Pulling a trigger by 15° has to turn a potentiometer by 75°, so that a remote gripper follows the operator's finger. The potentiometer carries a brass pinion of module 0.5 with 22 teeth, 20° pressure angle and 4 mm face. Design the gear on the trigger that drives it.

The two axles are 33 mm apart. The trigger has a 9.92 mm boss with a flat 3.96 mm from its axis. At half pull, that flat faces the pinion, to within a degree. Along the axle there is 4.3 mm between the trigger's shoulder and the handle's wall. On the side away from the pinion, the handle ends 14.6 mm from the trigger's axle.

Only the potentiometer's friction loads the teeth. Lost motion should stay under 1.5% of the pinion's 75°. It runs dry, indoors. Quantity: two a year.

A ratio of 5 to a 22-tooth pinion means 110 teeth, and at module 0.5 the centres come to 0.5 × (22 + 110) / 2 = 33 mm, as given. A full wheel would be 56 mm across and stick out of the handle. The pull uses only 15 / 360 × 110 = 4.6 teeth, so I keep a sector of 13, with about four to spare at each end.

The bore is a 10 mm D, and its flat lies on the middle tooth's line. So the sector can go on the boss only one way, centred on the pull. It is bonded there, which takes up the 0.04 mm between the two flats. Left loose, it would rock by 0.04 / 3 rad = 0.8° each way on the flat's 3 mm half-length, and the pinion by nearly 4°, far over the 1.1° allowed. The hub round it is 15 mm across and fits the short side of the handle.

The blank is milled from C360 plate, 4 mm thick, and the teeth are hobbed. Free-cutting brass takes such small teeth cleanly and runs dry against the brass pinion.

Teeth are thinned by 0.03 mm. With as much on the pinion, the play is 0.06 / 5.5 rad = 0.6°, or 0.8% of its travel.

CAD program (build123d, mm):

```python
"""Trigger gear. It turns the potentiometer five times as far as the trigger goes."""

import math
from build123d import *

GEAR_MODULE = 0.5
TRIGGER_TEETH = 110
SECTOR_TEETH = 13
SECTOR_HUB = 15
GEAR_W = 4
BACKLASH = 0.03
TRIGGER_BOSS = 10
BOSS_FLAT = 1


def polar(r, angle):
    return r * math.cos(math.radians(angle)), r * math.sin(math.radians(angle))


def gear_teeth(teeth):
    """The plan of a 20 degree involute gear, with a tooth on +x."""
    pitch = GEAR_MODULE * teeth / 2
    base, root, tip = pitch * math.cos(math.radians(20)), pitch - 1.25 * GEAR_MODULE, pitch + GEAR_MODULE

    def half_width(r):
        pressure = math.acos(min(1, base / r))
        return 90 / teeth - math.degrees(BACKLASH / 2 / pitch + math.tan(pressure) - pressure - math.tan(math.radians(20))) - 20

    with BuildSketch(mode=Mode.PRIVATE) as plan:
        with BuildLine():
            for k in range(teeth):
                rise, fall, following = ([polar(r, 360 * n / teeth + side * half_width(r)) for r in (root, pitch, tip)] for n, side in ((k, -1), (k, 1), (k + 1, -1)))
                ThreePointArc(*rise)
                Line(rise[2], fall[2])
                ThreePointArc(*fall[::-1])
                Line(fall[0], following[0])
        make_face()
    return plan.sketch


def d_bore(d, flat):
    """Its flat lies on +x."""
    with BuildSketch(mode=Mode.PRIVATE) as plan:
        Circle(d / 2)
        with Locations((d / 2, 0)):
            Rectangle(2 * flat, d, mode=Mode.SUBTRACT)
    return plan.sketch


def sector_blank():
    """The trigger's gear before its teeth are cut; each side ends in the middle of a gap."""
    tip, hub, half = GEAR_MODULE * (TRIGGER_TEETH / 2 + 1), SECTOR_HUB / 2, 180 * SECTOR_TEETH / TRIGGER_TEETH
    touch = half + math.degrees(math.acos(hub / tip))
    with BuildSketch(mode=Mode.PRIVATE) as plan:
        with BuildLine():
            rim, back = CenterArc((0, 0), tip, -half, 2 * half), CenterArc((0, 0), hub, touch, 360 - 2 * touch)
            Line(rim @ 1, back @ 0)
            Line(back @ 1, rim @ 0)
        make_face()
    return plan.sketch


with BuildPart() as gear:
    with BuildSketch():
        add(gear_teeth(TRIGGER_TEETH))
        add(sector_blank(), mode=Mode.INTERSECT)
        add(d_bore(TRIGGER_BOSS, BOSS_FLAT), mode=Mode.SUBTRACT)
    extrude(amount=GEAR_W)

result = gear.part
```
